The pressure store of a hand sprayer is a tube with a spring-loaded piston, and its lower end needs closing for good. Take heights from the tube's end. The tube is 18.2 outside, with a socket 16.1 at the mouth, 16.0 at its bottom 2.5 up, and a 14.8 bore beyond. The spring is 12.6 outside and 9.6 inside, and its upper end rests on the piston 37.5 up. Fitted, it must be 44.2 long. The piston's lowest point is 35.5 up and must stop after 12 of travel, when the spring pushes with 70 N. The tube hangs in the bottle's liquid, which must flow freely in and out of the spring's room. Nothing may be wider than the tube, which passes the bottle's neck. Yearly: 2,000,000.

A 44.2 spring under a seat 37.5 up needs its floor 6.7 below the tube's end, so the closure is a cup, 8.5 high with a 1.8 floor. It is at most 17.6 across, inside the tube's width.

It is moulded in PP and welded ultrasonically, since the spring always pushes on it, with up to 70 N. A 16.0 plug finds the socket, and a bead at its root, 1 high and 0.15 proud of the socket, melts into the joint. About 50 mm² of weld then carries 1.4 MPa.

From the floor a cross of ribs, 8.8 wide, rises 30 inside the spring. It keeps the long coil from buckling, and its tip, 23.5 up, stops the piston after exactly 12. Two 1.6 holes between the ribs let the liquid in and out.

CAD program (FreeCAD, mm):

```python
"""End cap."""

import math

import FreeCAD as App
import Part
from FreeCAD import Vector

DRAFT = 0.6
STORE_D = 17.6
STORE_END_Z = 45
CAP_H = 8.5
STORE_BORE = 14
CROWN_Z = 88.5
STORE_TRAVEL = 12
CUP_L = 6
CUP_PILOT = 2
WELD_D, WELD_L, WELD_BEAD, CAP_FLOOR, GUIDE_W, DRAIN_D = 16, 2.5, 0.15, 1.8, 8.8, 1.6

O, X, Z = Vector(0, 0, 0), Vector(1, 0, 0), Vector(0, 0, 1)


def cross(span, thickness, root, tip):
    """Two drafted ribs at right angles, between two heights."""
    height = tip - root
    inset = height * math.tan(math.radians(DRAFT))
    end, half = span / 2, thickness / 2

    # the draft rounds the inner corners, from sharp at the root to the full inset at the tip
    core = Part.makeBox(thickness, thickness, height, Vector(-half, -half, root))
    corner = Part.makeCone(0, inset, height, Vector(half, half, root))
    core = core.cut([corner.rotated(O, Z, a) for a in (0, 90, 180, 270)])

    # a wedge narrows along Y, so it is stood up along Z
    arm = Part.makeWedge(
        half, root, -half, inset - half, half,
        end, tip, half, half - inset, end - inset,
    ).rotated(O, X, 90)
    return core.multiFuse([arm.rotated(O, Z, a) for a in (0, 90, 180, 270)]).removeSplitter()


r, bore, floor, bead = STORE_D / 2, STORE_BORE / 2, CAP_FLOOR - CAP_H, WELD_D / 2 + 0.05 + WELD_BEAD

# the plug's tip finds the socket; its root is the shear bead, which melts in the ultrasonic weld
profile = [
    (0, -CAP_H), (r - 0.1, -CAP_H), (r, 0), (bead, 0), (bead, 1), (WELD_D / 2, 1.2), (WELD_D / 2 - 0.1, WELD_L - 0.2),
    (bore + 0.1, WELD_L - 0.2), (bore - 0.05, floor), (0, floor),
]
wire = Part.makePolygon([Vector(x, 0, z) for x, z in profile + profile[:1]])
cap = Part.Face(wire).revolve(O, Z, 360)
cap = cap.makeFillet(1, [e for e in cap.Edges if e.BoundBox.ZMax < -CAP_H + 0.1])

drains = [
    Part.makeCylinder(DRAIN_D / 2, CAP_H, Vector(bore / 2, 0, -CAP_H)).rotated(O, Z, a)
    for a in (45, 225)
]
cap = cap.cut(drains)

guide = cross(GUIDE_W, 1.7, floor, CROWN_Z - CUP_L - CUP_PILOT - STORE_TRAVEL - STORE_END_Z)  # guides the spring and stops the piston

result = cap.fuse(guide).removeSplitter()
Part.show(result)
```
